A sliding column of a welding positioner runs on two rails, and this piece ties one rail's track to a 200 mm concrete slab. All positions count from the rail's middle. A bar 2,400 mm long is welded on top, reaching 33.5 mm to one side of the rail's centreline and 36.5 to the other. At each end, 1,220 mm out, a stop 40 mm long and 60 wide is held by two M12 screws 32 mm apart across the rail. One guide block presses down with 45 kN while another, 616 mm behind it, pulls up with 20 kN, anywhere along the rail. A clamp 110 mm wide travels centred over the rail, 45 mm above the floor; its cross screw passes 58 mm above the floor. 60 are needed a year.

The pull of 20 kN has to reach the slab close to wherever the block stands, so anchors run along the whole length: two rows of nine, 322 mm apart, in 18 mm holes for M16. If one pair took all the pull, each anchor would see 10 kN.

The rows lie 74 mm either side of the centreline. An anchor's 16 mm stud then passes the clamp's side with 11 mm to spare, and the hole keeps 17 mm to the strip's edge. The studs must end below the cross screw, 58 mm up.

S355 plate, 15 mm thick, is laser-cut to 2,640 × 200 mm. That thickness gives the stops' M12 screws room for 13 mm of thread, so nothing is needed underneath, where the strip lies on the floor. The strip reaches past both stops. Only the upper edge is broken, since no hand meets the lower one.

The model, in FreeCAD:

```python
"""Floor strip. The origin is in the middle of its underside; the rail's middle is at x = 40, y = 0."""

import FreeCAD as App
import Part
from FreeCAD import Vector

EDGE_BREAK = 0.5  # on the cut edges of plates that a hand meets


def row(count, pitch, middle=0):
    return [middle + pitch * (k - (count - 1) / 2) for k in range(count)]


RAIL_55 = dict(w=53, h=44, pitch=120, holes=20, length=2400, bore=(16, 23, 20), block=(205, 100, 80, 13), grid=(47.5, 37.5), thread=(12, 18))
ANCHOR_HOLE = 18
STRIP_L, STRIP_W, STRIP_T, STRIP_X = 2640, 200, 15, 4900
STRIP_ANCHORS = [(x, y) for y in (-74, 74) for x in row(9, 322)]
TRACK_X = 4940
STOP_L = 40
TRACK_L = RAIL_55["length"]
STOP_X = (TRACK_L + STOP_L) / 2
STOP_SCREWS = [(0, -16), (0, 16)]
STRIP_STOP_HOLES = [(TRACK_X - STRIP_X + x, y) for x in (-STOP_X, STOP_X) for _, y in STOP_SCREWS]


def holes(plate, d, points):
    drills = [Part.makeCylinder(d / 2, STRIP_T + 2, Vector(x, y, -1)) for x, y in points]
    return plate.cut(drills)


def break_edges(plate, underside=True):
    """Round a flat plate's outline and the cut-outs that it has so far."""
    levels = (0, STRIP_T) if underside else (STRIP_T,)
    edges = [e for e in plate.Edges if any(abs(e.CenterOfMass.z - z) < 0.01 for z in levels)]
    return plate.makeChamfer(EDGE_BREAK, edges)


strip = Part.makeBox(STRIP_L, STRIP_W, STRIP_T, Vector(-STRIP_L / 2, -STRIP_W / 2, 0))
corners = [e for e in strip.Edges if abs(e.CenterOfMass.z - STRIP_T / 2) < 0.01]
strip = strip.makeFillet(6, corners)
strip = break_edges(strip, underside=False)
strip = holes(strip, ANCHOR_HOLE, STRIP_ANCHORS)
strip = holes(strip, 12, STRIP_STOP_HOLES)

result = strip
Part.show(result)
```
